- Running track for the grooved rollers of a linear carriage; two in each stage, 600 a year.
- The rollers are bearing steel, with grooves of 5.05 mm radius for a 10 mm track. Each presses with up to 265 N and rolls at up to 0.5 m/s.
- An aluminium rail, 340 mm long, grips the track along its whole length and leaves its outer side free.
- Measured from each rail end, the housing there has a round socket, 10.5 mm across and 4 mm deep. The track's ends must enter both sockets and so place the housings, without touching the bottoms.
- Indoors, light dust, wiped by oiled felt.

A steel roller on a narrow contact would mark soft steel, so the track needs a hard, ground surface. Bar of 10 mm is sold hardened, ground and chromed, and only has to be cut to length and chamfered.

The length is 346 mm. That puts 3 mm into each 4 mm socket and leaves 1 mm at each end, so the housings seat on the rail and not on the rods. Round the rod the socket has 0.25 mm of room, which covers the rail's tolerance.

Both ends have a 0.5 mm chamfer to lead them into the sockets. There are no holes or threads: the rail holds the rod along its whole length, and drilling hardened bar would only add cost.

The model, in build123d:

```python
"""Lower rod, drawn along z with its middle at the origin; the rail's ends lie at z = -170 and z = 170."""

from math import cos, pi, radians, sin
from build123d import *

HEAD = {3: 5.5, 4: 7.0, 5: 8.5, 6: 10.0}
EDGE = 0.3  # broken edges and the mouths of tapped holes
LEAD_IN = 0.5
BELT_PITCH, BELT_BACK, BELT_LAND = 5.0, 1.17, 0.57  # back and land lie so far from the cords
NEMA_HOLES = 47.14
MOTOR_SHAFT_L = 30.0
ROD_PROUD = 3.0
COVER_SCREW = 4
HEAD_RELIEF = 0.2  # the covers' screw heads lie so far under the face, and so far clear of the housing
SPACER_T = 1.5
AXLE_SHORT = 0.3
WIPER_W = 8.0
WIPER_PRESS = 0.8
SLEEVE_L = 31.0
TAB_RIM = 0.25
COUPLING_L = 34.0
DISC_GAP = 4.0
COUPLING_HUB_L = (COUPLING_L - DISC_GAP) / 2


class Module:
    """What follows from a module's sizes."""

    def __init__(self):
        self.pitch_r = self.teeth * BELT_PITCH / (2 * pi)
        self.belt_top = self.axis_z + self.pitch_r + BELT_BACK
        self.land_z = self.axis_z + self.pitch_r - BELT_LAND
        self.block_l = self.setback + SLEEVE_L
        self.tab_w = HEAD[self.draw_screw] + 2 * TAB_RIM
        self.centres = self.rail_l + 2 * self.axis_x
        self.stroke = self.rail_l - self.carriage_l - 2 * self.bumper_h
        self.roller_y = self.rod_y + self.rod_d / 2 + self.roller_d / 2 - self.roller_groove
        self.roller_z = self.rod_z - self.roller_w / 2
        self.roller_roof = self.roller_z + self.roller_w + SPACER_T
        self.axle_l = self.carriage_top - AXLE_SHORT - self.roller_z
        self.wiper_y = self.rod_y + self.rod_d / 2 - WIPER_PRESS + WIPER_W / 2
        self.cover_screws = [(self.cover_d / 2 * cos(radians(a)), self.cover_d / 2 * sin(radians(a))) for a in self.cover_angles]
        self.seat_y = self.width / 2 - self.bearing_depth  # a bearing's outer face
        # A coupling is set along its shaft so that the motor's shaft fills the outer hub and stops at the discs
        self.coupling_at = self.bracket_l - MOTOR_SHAFT_L - DISC_GAP - COUPLING_HUB_L


class Lower(Module):
    name, width, at = "Lower", 60.0, -10.0  # at: the carriage's place from the rail's middle

    # Rail; half of its outline, below the lips and between them, and of its hollow as (y, z, corner radius)
    rail_l, rail_h = 340.0, 57.5
    rod_d, rod_y, rod_z = 10.0, 22.5, 49.5
    lip_y, lip_r, lip_groove_z = 24.7, 2.5, 43.4
    shoulder = [(width / 2, 0, 0.5), (width / 2, 39.3, 0.5), (27.8, 39.8, 0.5), (27.3, 41.2, 0.5), (lip_y, 41.5, 0.5)]
    channel = [(16, rail_h, 4), (16, 46.2, 1.5)]
    hollow = [(4.2, 13.4, 3.5), (4.2, 2.4, 1), (8.6, 2.4, 1), (8.6, 9.6, 1.5), (22.3, 9.6, 1), (22.3, 12.3, 1), (26.8, 12.3, 1), (26.8, 30.4, 1), (23.8, 30.4, 1),
              (23.8, 39, 1), (21.2, 42.2, 2), (17, 44.2, 2), (13.3, 44.2, 1), (13.3, 37.3, 3.8), (4.7, 37.3, 3.8), (4.7, 44.2, 1)]
    side_slots = [(35.6, 3.2, 1.4, 5.7, 4.0), (5.8, 5.3, 1.6, 8.3, 5.5)]  # z, mouth, lip, chamber height, depth: for DIN 562 nuts M3 and M5
    flank_z, flank_flutes = 18.5, 10
    slot_y, ports, port_screw, port_screw_l = 15.0, [(-9, 41.5), (9, 41.5), (0, 9.4)], 5, 20.0

    # Housing
    housing_l, housing_h, housing_r, axis_x, axis_z = 69.0, 67.0, 2.0, 37.0, 36.0
    wall, cavity_w, cavity_z, cavity_r = 9.0, 30.0, (5.0, 62.0), 6.5
    grooves, groove_pitch, groove_w, groove_depth, rib_h = 8, 4.3, 2.5, 1.2, 0.0
    notches = [(7.0, 32.6, 38.6, 4.0), (9.0, -2.0, 10.5, 5.5)]  # length, from z, to z, depth: the ways in for slot nuts
    side_holes, side_screw, side_thread, side_lead = NEMA_HOLES, 5, 19.5, EDGE  # a key reaches the bracket's screws through the motor's holes
    end_screws = [(23.0, 6.0), (23.0, 54.0)]
    bumper_y, bumper_z, bumper_l, bumper_w, bumper_h, bumper_r, stem_d = 22.0, 62.5, 13.0, 9.0, 5.0, 3.0, 5.0

    # Bearing cover
    cover_d, cover_gap, cover_depth, cover_angles, cover_hole = 54.0, 0.2, 7.0, (-90, -18, 54, 126, 198), 21.0
    dish_d, dish_depth, spoke_w = (24.0, 38.0), COVER_SCREW + HEAD_RELIEF, 9.5
    bore_d, bearing, bearing_depth = 42.0, (20.0, 37.0, 9.0), 6.5  # 6904

    # End cover
    end_t, end_face, end_face_r = 6.0, (56.0, 1.5, 63.0), 3.0  # face: width, from z, to z
    rim, boss_r, panel_depth = 2.5, 6.0, 2.5
    diamond_z, diamond, diamond_depth, bar_w, bar_depth = 33.0, 29.0, 0.8, 3.0, 1.5

    # Pulley, stub and belt
    teeth, belt_w, pulley_w, hub_l = 25, 25.0, 26.0, 52.0
    flange_d, flange_hub_d = 41.4, 24.0
    key, key_seat, keyway_to, lock_screw = (5.0, 3.0, 20.0), 1.9, 8.3, (4, 8.0)  # DIN 6885-3 key: width, height, length

    # Carriage
    carriage_l, carriage_w, carriage_r, carriage_z, carriage_top = 130.0, 115.0, 9.0, 40.5, 73.5
    tunnel_w, tunnel_z, tunnel_r, recess_w, top_flutes = 58.0, 58.4, 4.0, 58.0, (16.0, 19.0, 22.0, 25.0)
    load_holes, load_screw, load_thread = [(57.0, 47.0), (16.0, 41.0), (0.0, 47.0)], 6, 13.0
    roller_type, roller_d, roller_w, roller_groove, roller_ring_d = "SG25", 30.0, 14.0, 1.5, 13.0
    roller_x, dowels = 38.0, [(25.0, -50.0), (-25.0, 50.0)]  # the plate swings about the first dowel
    axle_d, axle_head_d, axle_socket, stud, nut_well = 8, 12.0, 4.0, 6, (16.0, 8.5)

    # Tension block
    block_w, block_top, hump_w, hump_top, sleeve_w = 49.0, 65.0, 27.0, 70.5, 29.4
    setback, setback_w, mouth_angle = 5.5, 31.0, 30.0  # between its wings the block stands back for the screws' heads
    draw_screw, draw_y, draw_z, middle_z, middle_seat = 5, 9.0, 65.2, 65.8, setback
    draw_screw_l, draw_thread, middle_screw_l = 45.0, 15.0, 12.0
    lock_x, lock_y, lock_seat, lock, lock_l = 9.5, 20.0, 69.0, 4, 10.0

    # Motor bracket and coupling, measured out from the housing's side
    bracket_l, base, base_r, base_t, base_hole, motor_t, bracket_screw_l = 58.0, (58.0, 58.0), 5.0, 8.0, 24.0, 6.5, 20.0
    pilot_h = 1.5
    coupling_turn = 90.0


LOWER = Lower()


def rod_length(m):
    return m.rail_l + 2 * ROD_PROUD


m = LOWER

with BuildPart() as part:
    Cylinder(m.rod_d / 2, rod_length(m))
    chamfer(part.edges().filter_by(GeomType.CIRCLE), LEAD_IN)

result = part.part
```
